Please design the small numbered gear for a children's gear spinner. Ten go in each toy, so 200,000 a year.

Its centre lies 20 mm from the toy's axis, with neighbours 36° away on both sides. It rolls between two gears, both from z = 0 (the back) to z = 10. The inner one has 22 teeth, 31.4 mm over tips and 28.4 mm over roots. The outer one has 38 inward teeth, 48.6 mm inside the tips and 51.6 mm at the roots. Both have module 1.333 mm, 45° pressure angle and teeth 2.49 mm thick at the pitch circle. Their 45° helix reverses at z = 5; below that the inner gear is left-hand and the outer right-hand.

There is no way to insert this gear once its mates exist. The front needs a flat place 7 mm across for a number. A child may push on it with 50 N, and it must not come out. Available: filament printers, 0.4 mm nozzle, 0.15 mm layers.

Module and centre distance leave a pitch circle of 10.67 mm, so the gear has 8 teeth. It is printed upright in PLA, in place between its mates. The helix is right-hand to z = 5 and left-hand above.

A leaning flank steps 0.11 mm per layer, so I take 0.2 mm off each flank to keep beads off the mating teeth. That leaves teeth 1.13 mm thick at the pitch circle and about 0.5 mm at the tip, still one bead wide.

It measures 11.3 mm over the tips and 8.3 mm over the roots, 0.15 mm clear of both mates. The tips therefore touch before the flanks wedge, and the gear rolls like a bearing roller. Neighbours, 12.36 mm apart, clear by 1.06 mm.

There is no bore: the meshes hold the gear, and the number gets the whole 8.3 mm disc. A 50 N push divides over four contacts. At 12.5 N, a 1.5 mm lever and 2 mm of a 2.4 mm thick root, the stress is about 10 MPa.

The part in CadQuery (millimetres):

```python
"""Planet. A herringbone pinion without a bore."""

from math import acos, cos, degrees, pi, radians, sin, tan
import cadquery as cq

THICKNESS = 10
HALF = THICKNESS / 2
SUN_TEETH = 22
PLANET_TEETH = 8
ORBIT_R = 20
MODULE = 2 * ORBIT_R / (SUN_TEETH + PLANET_TEETH)
PRESSURE_ANGLE = 45
HELIX_ANGLE = 45  # at the pitch circle; the helix reverses at half the thickness
FLANK_GAP = 0.2  # running play on each flank within a layer, taken off the planets
TIP_GAP = 0.15  # the tips bear on the roots like rollers, and keep the ring centred and the planets upright
PLANET_TIP_D = 11.3
SUN_TIP_D = 31.4
SHIFT = 0.15  # profile shift in modules, from the planets' teeth to those of sun and ring
PLANET_ROOT_R = ORBIT_R - SUN_TIP_D / 2 - TIP_GAP


def polar(radius, angle):
    return radius * cos(radians(angle)), radius * sin(radians(angle))


def involute(angle):
    return tan(angle) - angle


def gear_outline(teeth, inner_r, outer_r, shift, gap):
    """Involute teeth between two radii, the first on +x, with gap taken off each flank."""
    pitch = 360 / teeth
    pressure = radians(PRESSURE_ANGLE)
    base_r = MODULE * teeth / 2 * cos(pressure)
    stock = shift * MODULE * sin(pressure) - gap
    radii = [inner_r + (outer_r - inner_r) * i / 4 for i in range(5)]

    def half_width(r):
        return degrees(pi / 2 / teeth + stock / base_r + involute(pressure) - involute(acos(base_r / r)))

    outline = cq.Workplane("XY")
    for middle in (i * pitch for i in range(teeth)):
        outline = (
            outline.spline([polar(r, middle - half_width(r)) for r in radii])
            .threePointArc(polar(outer_r, middle), polar(outer_r, middle + half_width(outer_r)))
            .spline([polar(r, middle + half_width(r)) for r in reversed(radii)])
            .threePointArc(
                polar(inner_r, middle + pitch / 2),
                polar(inner_r, middle + pitch - half_width(inner_r)),
            )
        )
    return outline.close()


def helical_gear(teeth, inner_r, outer_r, shift, hand, gap=0):
    """The back half of a herringbone, rising from z = 0; hand is 1 for a right helix and -1 for a left."""
    outline = gear_outline(teeth, inner_r, outer_r, shift, gap)
    twist = degrees(HALF * tan(radians(HELIX_ANGLE)) / (MODULE * teeth / 2))
    return outline.twistExtrude(HALF, hand * twist)


planet = helical_gear(
    PLANET_TEETH, PLANET_ROOT_R, PLANET_TIP_D / 2, -SHIFT, hand=1, gap=FLANK_GAP
).mirror("XY", (0, 0, HALF), union=True)

result = planet
```
